- Stands between two neighbouring coils of a three-phase transformer, with up to about 660 V between them (a 600 V delta, whose unused tap turns add to the line voltage).
- The gap between the coils is 7 mm. Resin and sand must later fill what is left on both faces.
- Across the core, the coils extend 117.5 mm to one side of the core's middle plane and 116 mm to the other.
- Above and below, the gap is closed by the core's yokes, 350 mm apart. The part goes in from above before the upper yoke is laid.
- It must stay flat and upright through varnishing and baking.
- Insulation class 180 °C. 600 a year.

A flat sheet does the job; the question is how much of the gap to give it. At 3 mm it leaves 2 mm on each side for the filling, and it is stiff enough to stand by itself. GPO-3, a glass polyester laminate, insulates and keeps its shape in the baking oven; the grade bought must be one rated for 180 °C.

The width is 235 mm, 117.5 each side of the middle, so the coils don't face each other past its edges. The height is 349 mm in a 350 mm opening. That 1 mm lets the upper yoke close onto the legs and not onto the sheet.

Routing from stock sheet needs no die for 600 a year. The corners get a 5 mm radius, which slides in without digging into the coils' wrapping.

The part in FreeCAD (millimetres):

```python
"""Phase barrier."""

import FreeCAD as App
import Part
from FreeCAD import Vector

WINDOW_H = 350
PHASE_BARRIER_W, PHASE_BARRIER_T, PHASE_BARRIER_PLAY = 235, 3, 1
BOARD_CORNER = 5
width = PHASE_BARRIER_W
height = WINDOW_H - PHASE_BARRIER_PLAY
thickness = PHASE_BARRIER_T
corner = BOARD_CORNER

plate = Part.makeBox(width, height, thickness, Vector(-width / 2, -height / 2, 0))
upright = [
    e for e in plate.Edges
    if abs(e.Vertexes[0].X - e.Vertexes[1].X) < 1e-6
    and abs(e.Vertexes[0].Y - e.Vertexes[1].Y) < 1e-6
]
plate = plate.makeFillet(corner, upright)

result = plate
Part.show(result)
```
